- Sleeve round the furnace of an evaporation source; it keeps heat in and carries the crucible.
- z = 0 is the underside of the crucible's collar; z runs down into the furnace.
- Crucible: collar 46 mm across, cup 31 mm. With its melt it weighs about 0.5 kg and hangs by the collar.
- An insulating ring, 42.8 mm across, lies inside with its upper face at z = 1.3. Below it stands a heater tube, 35.3 mm outside.
- The furnace base has a 43 mm spigot from z = 129 to 139, then a 46 mm shoulder. The sleeve is fixed there without screws.
- The source passes through a 56 mm hole in a cooled wall.
- The heater gives 430 W and reaches 1,300 °C in ultra-high vacuum.
- 48 a year.

Two demands pick the metal: almost no vapour at 1,300 °C, and a joint without screws. Tantalum meets both, because it stays ductile enough to crimp onto the base.

The sleeve is turned and bored from thick tube in one piece. It is 46 mm outside, which matches the crucible's collar and the base's shoulder and leaves 5 mm all round in the cooled wall. The 43 mm bore slides 10 mm over the spigot, where it is crimped. At the top a rim 1 mm thick turns inward to a 31.4 mm hole. The crucible's collar rests on it, and the insulating ring stays below with 0.3 mm of play.

The 1.5 mm wall is stiff, but it leads heat away. For an 800 °C drop along 129 mm it carries about 210 mm² × 0.057 W/mm K × 800 / 129 = 74 W of the 430 W. I accept that for a single sturdy part that also holds the crucible.

The model, in FreeCAD:

```python
"""Cell shield. The underside of the crucible's collar, z = 0 in the brief, lies at z = -284 here; z runs the same way."""

import FreeCAD as App
import Part
from FreeCAD import Vector

SOURCE_FACE = 585
SOURCE_MOUTH = 300


def rod(d, z0, z1):
    return Part.makeCylinder(d / 2, z1 - z0, Vector(0, 0, z0))


CELL_MOUTH = SOURCE_MOUTH - SOURCE_FACE
CELL_BASE = -155
CELL_D = 46
CELL_BORE = 43
CRUCIBLE_D = 31
CELL_RIM = CELL_MOUTH + 2


def make_cell_shield():
    shield = rod(CELL_D, CELL_MOUTH + 1, CELL_BASE + 10)
    shield = shield.cut(rod(CELL_BORE, CELL_RIM, CELL_BASE + 10))
    return shield.cut(rod(CRUCIBLE_D + 0.4, CELL_MOUTH + 1, CELL_BASE + 10))


result = make_cell_shield()
Part.show(result)
```
